Design the door leaf for a bay where wire runs onto a spool at high speed. The operator must see in, and the door is a guard: its lock may hold it against 1,000 N.

Measure from the opening's middle and the wall's outer face, with which the door is flush. The opening is 442 wide and 746 high. Two hinge pins stand 212 mm to the hinge side, 7 mm deep, 283 mm above and below the middle; each has a fixed arm 10 mm wide that comes round the door's edge. It opens 100°. A foam strip waits 22 mm deep, 208 to 224 mm out sideways and 360 to 376 up and down, and wants 3 mm of squeeze. The latch has a 22 mm boss, 184 mm out and 42 mm up, and two M4 threads 32 and 87 mm below that. What must be seen is 230 by 450 mm, centred 27 mm toward the hinges and 41 mm up. Oily mist inside. 30 a year.

I fold the door as a tray from 2 mm DC01: laser cut, four edges bent back, corners welded, then painted. The edges make a thin sheet stiff, and they are also the sealing lip. At 25 mm deep they sink 3 mm into the foam, all round but for a notch at each hinge.

The leaf is 438 by 742 mm, a 2 mm gap on each side. At each hinge the folded edge is cut away over 16 mm, so the 10 mm arm can come round it, while the skin runs on to the edge and hides most of the gap.

The window is 260 by 500 mm with 12 mm corners, a little more than the view asked for. Its place leaves 70 mm of sheet between it and the latch's boss, room for a pane that laps the edge from inside. The latch gets a 22.5 mm hole and two of 4.5 mm. The lock's pin is welded to the inner face, so no hole in the skin is needed for it.

CAD program (CadQuery, mm):

```python
"""Right wire door."""

import cadquery as cq

SHEET = 2  # also the inside radius of its bends
BEND = 2 * SHEET  # what a square bend takes of an outside size
DOOR_X, DOOR_Z, DOOR_WIDE, DOOR_HIGH = -287, 670, 442, 746
WINDOW_X, WINDOW_Z, WINDOW_WIDE, WINDOW_HIGH = -260, 711, 260, 500
DOOR_GAP, DOOR_DEEP, WINDOW_R = 2, 25, 12
HINGE_END = 90
HINGE_NOTCH = 16
LATCH_IN = 37
LATCH_PIVOT = 42
LATCH_SCREWS = (10, -45)
CLEAR = {4: 4.5}
UPRIGHT = (True, True, False)


def channel(wide, long, deep, t=SHEET):
    """A sheet along Y with its outer face on z = 0 and both long edges folded down."""
    outer = cq.Workplane("XY").box(wide, long, deep, centered=UPRIGHT).edges("|Y and >Z").fillet(2 * t)
    inner = cq.Workplane("XY").box(wide - 2 * t, long, deep - t, centered=UPRIGHT).edges("|Y and >Z").fillet(t)
    return outer.cut(inner).translate((0, 0, -deep))


def tray(wide, high, deep, t=SHEET):
    """A sheet with its outer face on z = 0 and every edge folded down. The flanges stand 0.3 apart at the corners."""
    # the welds that shut the corners are not drawn
    sides = channel(wide, high - 4 * t, deep, t)
    ends = channel(high, wide - 4 * t, deep, t).rotate((0, 0, 0), (0, 0, 1), 90)
    leg = deep - 2.5 * t
    short = 2 * (t + 0.2)
    low = cq.Workplane("XY", origin=(0, 0, -deep))
    side_legs = low.rarray(wide - t, 1, 2, 1).box(t, high - short, leg, centered=UPRIGHT)
    end_legs = low.rarray(1, high - t, 1, 2).box(wide - short, t, leg, centered=UPRIGHT)
    return sides.union(ends).union(side_legs).union(end_legs)


wide, high = DOOR_WIDE - 2 * DOOR_GAP, DOOR_HIGH - 2 * DOOR_GAP
latch = DOOR_WIDE / 2 - LATCH_IN

leaf = tray(wide, high, DOOR_DEEP)

# the flange is cut away at each hinge, and the skin runs on to the edge
hinges = [(BEND / 2 - wide / 2, side * (DOOR_HIGH / 2 - HINGE_END)) for side in (-1, 1)]
notches = (
    cq.Workplane("XY", origin=(0, 0, -DOOR_DEEP))
    .pushPoints(hinges)
    .box(BEND, HINGE_NOTCH, DOOR_DEEP, centered=UPRIGHT)
)
tabs = (
    cq.Workplane("XY", origin=(0, 0, -SHEET))
    .pushPoints(hinges)
    .box(BEND, HINGE_NOTCH - 2 * SHEET, SHEET, centered=UPRIGHT)
)
leaf = leaf.cut(notches).union(tabs)

latch_holes = (
    cq.Workplane("XY")
    .pushPoints([(latch, LATCH_PIVOT)])
    .circle(22.5 / 2)
    .extrude(-SHEET)
)
screw_holes = (
    cq.Workplane("XY")
    .pushPoints([(latch, v) for v in LATCH_SCREWS])
    .circle(CLEAR[4] / 2)
    .extrude(-SHEET)
)
window = (
    cq.Workplane("XY")
    .center(DOOR_X - WINDOW_X, WINDOW_Z - DOOR_Z)
    .rect(WINDOW_WIDE, WINDOW_HIGH)
    .extrude(-SHEET)
    .edges("|Z")
    .fillet(WINDOW_R)
)

result = leaf.cut(latch_holes).cut(screw_holes).cut(window)
```
